Two posts hang a towel rail under the arms of a bathroom shelf, one at each end and facing each other. One part should do for both. Take as datum the point of the post's bottom face that lies straight below the middle of the arm's recess.

The rail is a tube 16 mm high and 11 mm deep with a 9.4 × 14.4 mm bore. Its underside is level with the datum and its end is 14.5 mm to one side. The arm's underside is 56 mm up. A recess in it, 16.6 mm along the rail and 35.6 mm across it, has its seat 59.8 mm up, with two M4 threaded holes 23 mm apart across the rail. The screws are countersunk, 10 mm long with 9 mm heads, and go in from below.

A tug near one end can put 100 N on a single post, outwards and down at 45°. The post is in full view and in damp air. Yearly need: 40,000.

The post has to turn a corner, enter a tube and bolt up into a recess, all in view. A zinc die casting does that in one piece, then gets polished and plated.

The upright is 16 × 11 mm, in line with the rail, and cored from the top to 1.6 mm walls. An elbow runs to the rail's end and carries a hollow spigot, 9 × 14 mm at its root and 12 mm long, with 0.2 mm left for adhesive.

The flange at the top is 35 mm long and 3.5 mm thick. It reaches 12 mm beyond the upright at front and back, which puts a countersunk screw on each side to resist the tug. The outward 71 N acts 48 mm below the flange: 3.4 N m over about 230 mm³ is 15 MPa in the upright. The flange bends more: 160 N at the rear screw, 6 mm from the upright, over 31 mm³ gives about 30 MPa, still low for a brief tug.

Front and back are mirror images, so the same casting turned half round fits the other end. The outer bottom corner is rounded 3.5 mm.

The part in FreeCAD (millimetres):

```python
"""Post. Drawn as the right-hand post; turned half round, it is the left-hand one."""

import math

import FreeCAD as App
import Part
from FreeCAD import Vector

WIDTH = 648
HEIGHT = 72
BAR_H = 16
BAR_D = 11
BAR_WALL = 0.8  # tube drawn to order, with its bore within 0.1 and its seam drawn flat
EDGE_R, CORNER_R = 1.2, 3.5
SEAM = 0.3  # chamfer of the castings at each bar joint
DRAFT = 0.5  # on the outside of the castings
CORE_DRAFT = 1
CORE_R, INSIDE_R = 1.5, 0.8  # corners and floors of cored hollows
SPIGOT_L, BOND_GAP, SPIGOT_R = 12, 0.2, 1
SPIGOT_CORE_H, SPIGOT_CORE_D = 11, 6
ARM_W = 48
STUB_L, STUB_R = 4.5, 2
END_WALL = 3
POST_SPAN = 588
POST_W = 16
POST_WALL = 1.6
FLANGE_L, FLANGE_T, FLANGE_R = 35, 3.5, 3
POST_SCREW_PITCH = 23
PLAY = 0.3  # round the flange in its recess, and from the arm's underside up to the flange's
M4_CLEAR = 4.5
M4_SINK = 9.2
ARM_X = (WIDTH - ARM_W) / 2
SHOULDER_X = -ARM_W / 2 - STUB_L
BAR_L = 2 * (ARM_X + SHOULDER_X)
POST_X = (POST_SPAN - POST_W) / 2
ELBOW_X = BAR_L / 2 - POST_X
SEAT_Z = PLAY + FLANGE_T - BAR_H
POST_H = HEIGHT + SEAT_Z
POST_SCREW_YS = (-POST_SCREW_PITCH / 2, POST_SCREW_PITCH / 2)


def rounded_rectangle(width, height, radius, z):
    """Wire of a rounded rectangle, centred on the z axis."""
    x, y = width / 2, height / 2
    a, b = x - radius, y - radius
    c = radius * math.sqrt(0.5)
    curves = [
        Part.LineSegment(Vector(-a, -y, z), Vector(a, -y, z)),
        Part.Arc(Vector(a, -y, z), Vector(a + c, -b - c, z), Vector(x, -b, z)),
        Part.LineSegment(Vector(x, -b, z), Vector(x, b, z)),
        Part.Arc(Vector(x, b, z), Vector(a + c, b + c, z), Vector(a, y, z)),
        Part.LineSegment(Vector(a, y, z), Vector(-a, y, z)),
        Part.Arc(Vector(-a, y, z), Vector(-a - c, b + c, z), Vector(-x, b, z)),
        Part.LineSegment(Vector(-x, b, z), Vector(-x, -b, z)),
        Part.Arc(Vector(-x, -b, z), Vector(-a - c, -b - c, z), Vector(-a, -y, z)),
    ]
    return Part.Wire([curve.toShape() for curve in curves])


def drafted(placement, width, height, radius, length, angle):
    """A rounded rectangle, extruded from its plane and narrowing by a draft angle."""
    inset = length * math.tan(math.radians(angle))
    start = rounded_rectangle(width, height, radius, 0)
    end = rounded_rectangle(width - 2 * inset, height - 2 * inset, radius - inset, length)
    solid = Part.makeLoft([start, end], True, True)
    solid.Placement = placement
    return solid


def spigot():
    """Spigot for the bore of the bar tube, pointing to -x."""
    shoulder = App.Placement(Vector(0, 0, 0), App.Rotation(Vector(0, 1, 0), -90))
    inset = 2 * (BAR_WALL + BOND_GAP)
    solid = drafted(shoulder, BAR_H - inset, BAR_D - inset, SPIGOT_R, SPIGOT_L, DRAFT)
    tip = min(solid.Faces, key=lambda f: f.CenterOfMass.x)
    return solid.makeChamfer(SEAM, tip.Edges)


def spigot_core(depth):
    """Hollow of a spigot, from its tip to a depth behind the shoulder."""
    tip = App.Placement(Vector(-SPIGOT_L, 0, 0), App.Rotation(Vector(0, 1, 0), 90))
    solid = drafted(tip, SPIGOT_CORE_H, SPIGOT_CORE_D, CORE_R, SPIGOT_L + depth, CORE_DRAFT)
    floor = max(solid.Faces, key=lambda f: f.CenterOfMass.x)
    return solid.makeFillet(INSIDE_R, floor.Edges)


def post_outline(y):
    """Outline of the upright and elbow at y, drafted except at the ends that are cut square."""
    inset = -y * math.tan(math.radians(DRAFT))
    left, right = -POST_W / 2 + inset, POST_W / 2 - inset
    bottom, bar_top = inset, BAR_H - inset
    corner_x, corner_z = POST_W / 2 - CORNER_R, CORNER_R
    stub_x, stub_z = -POST_W / 2 - STUB_R, BAR_H + STUB_R
    c = (CORNER_R - inset) * math.sqrt(0.5)
    s = (STUB_R + inset) * math.sqrt(0.5)
    curves = [
        Part.LineSegment(Vector(ELBOW_X, y, bottom), Vector(corner_x, y, bottom)),
        Part.Arc(
            Vector(corner_x, y, bottom),
            Vector(corner_x + c, y, corner_z - c),
            Vector(right, y, corner_z),
        ),
        Part.LineSegment(Vector(right, y, corner_z), Vector(right, y, POST_H)),
        Part.LineSegment(Vector(right, y, POST_H), Vector(left, y, POST_H)),
        Part.LineSegment(Vector(left, y, POST_H), Vector(left, y, stub_z)),
        Part.Arc(
            Vector(left, y, stub_z),
            Vector(stub_x + s, y, stub_z - s),
            Vector(stub_x, y, bar_top),
        ),
        Part.LineSegment(Vector(stub_x, y, bar_top), Vector(ELBOW_X, y, bar_top)),
        Part.LineSegment(Vector(ELBOW_X, y, bar_top), Vector(ELBOW_X, y, bottom)),
    ]
    return Part.Wire([curve.toShape() for curve in curves])


machined = True

# Upright and elbow: the front half, then its mirror image
post = Part.makeLoft([post_outline(0), post_outline(-BAR_D / 2)], True, True)
front = min(post.Faces, key=lambda f: f.CenterOfMass.y)
post = post.makeFillet(EDGE_R, [e for e in front.Edges if e.CenterOfMass.z < POST_H - 0.01])

# Flange, which lies inside the arm
flange_y = -FLANGE_L / 2
flange_z = POST_H - FLANGE_T
tip_x = POST_W / 2 + flange_y * math.tan(math.radians(DRAFT))
tip_z = flange_z - flange_y * math.tan(math.radians(CORE_DRAFT))
underside = Part.Face(
    Part.makePolygon(
        [
            Vector(-POST_W, 0, flange_z),
            Vector(-POST_W, flange_y, flange_z),
            Vector(-POST_W, flange_y, tip_z),
            Vector(-POST_W, 0, flange_z),
        ]
    )
).extrude(Vector(2 * POST_W, 0, 0))
flange = Part.Face(
    Part.makePolygon(
        [
            Vector(-POST_W / 2, 0, flange_z),
            Vector(-tip_x, flange_y, flange_z),
            Vector(tip_x, flange_y, flange_z),
            Vector(POST_W / 2, 0, flange_z),
            Vector(-POST_W / 2, 0, flange_z),
        ]
    )
).extrude(Vector(0, 0, FLANGE_T))
flange_corners = [
    e
    for e in flange.Edges
    if e.CenterOfMass.y < flange_y + 0.01 and e.BoundBox.ZLength > FLANGE_T / 2
]
flange = flange.makeFillet(FLANGE_R, flange_corners).cut(underside)
post = post.fuse(flange)
post = post.fuse(post.mirror(Vector(0, 0, 0), Vector(0, 1, 0))).removeSplitter()

# Seam, spigot and cores
joint = Vector(ELBOW_X, 0, BAR_H / 2)
top = App.Placement(Vector(0, 0, POST_H), App.Rotation(Vector(1, 0, 0), 180))
post_core = drafted(
    top,
    POST_W - 2 * POST_WALL,
    BAR_D - 2 * POST_WALL,
    CORE_R,
    POST_H - BAR_H,
    CORE_DRAFT,
)
core_floor = min(post_core.Faces, key=lambda f: f.CenterOfMass.z)
post_core = post_core.makeFillet(INSIDE_R / 2, core_floor.Edges)
elbow_end = min(post.Faces, key=lambda f: f.CenterOfMass.x)
post = post.makeChamfer(SEAM, [e for e in elbow_end.Edges if e.BoundBox.YLength > SEAM])
post = post.fuse(spigot().translated(joint))
post = post.cut(spigot_core(POST_W / 2 - ELBOW_X - END_WALL).translated(joint))
post = post.cut(post_core)
if machined:
    for y in POST_SCREW_YS:
        below = Vector(0, y, flange_z)
        post = post.cut(Part.makeCylinder(M4_CLEAR / 2, 2 * FLANGE_T, below))
        post = post.cut(Part.makeCone(M4_SINK / 2, 0, M4_SINK / 2, below))

result = post
Part.show(result)
```
